Background: a small platform over the middle of a spraying drone's frame. It carries three electronic units and comes off when the wiring below needs attention.

- Datum: the frame's centre, x forward.
- Supports: four M3 posts at (±72, ±12).
- Flight controller: 72 x 46 mm at (10, 0).
- Power module: 54 x 26 mm at (5, 40).
- Radio receiver: 46 x 26 mm at (5, -40).
- Each unit is stuck on a 40 x 22 mm foam pad. Together they weigh 0.15 kg, and landings reach 3 g.
- Nine leads of up to 3.5 mm come up from below, near (-48, 0).
- Posts of a hood stand on a 116 mm radius at 0°, 60° and so on.
- The space is closed but may be damp.
- 1,000 are needed a year.

The load is slight: 0.15 kg at 3 g is 4.4 N. Even if all of it acted midway between posts 144 mm apart, 0.16 N m on a 112 mm width of 1.5 mm sheet gives only 4 MPa. I use 7075-T6, laser-cut and anodised.

The outline follows the units. It is 112 mm wide from x = -40 to 45, where three units lie side by side, and narrows to 44 mm at the ends, where only the posts need it. The length of 160 mm leaves 8 mm beyond each post's centre.

The leads pass a 24 x 44 mm opening at x = -48, behind the controller. 10 mm of sheet remains between it and the rear screw holes. Its 6 mm corners are round only in plan: the leads would bend over the sheet's bare, square-cut edges, and vibration could chafe them through. I therefore have 126 mm of flexible edging strip for 1.5 mm sheet pressed on all round the opening before the leads are drawn in. The strip may stand up to 2 mm into the opening, which leaves the nine leads 20 x 40 mm.

CAD program (CadQuery, mm):

```python
"""Deck."""

import cadquery as cq

M3_FREE = 3.4
DECK_L, DECK_W, DECK_T = 160, 112, 1.5
DECK_POSTS = [(x, y) for x in (-72, 72) for y in (-12, 12)]
DECK_PORT = (-48, 0)


def both_sides(points):
    """Half an outline (x, y), and its mirror image in y."""
    return [*points, *((x, -y) for x, y in reversed(points))]


deck = (
    cq.Workplane("XY")
    .polyline(both_sides([(-DECK_L / 2, 22), (-40, DECK_W / 2), (45, DECK_W / 2), (DECK_L / 2, 22)]))
    .close()
    .extrude(DECK_T)
    .edges("|Z")
    .fillet(6)
    .faces(">Z")
    .workplane(origin=(0, 0, 0))
    .pushPoints(DECK_POSTS)
    .hole(M3_FREE)
)

# edging strip all round keeps the leads off the sheet's edges
port = cq.Workplane("XY").center(*DECK_PORT).rect(24, 44).extrude(DECK_T).edges("|Z").fillet(6)

result = deck.cut(port)
```
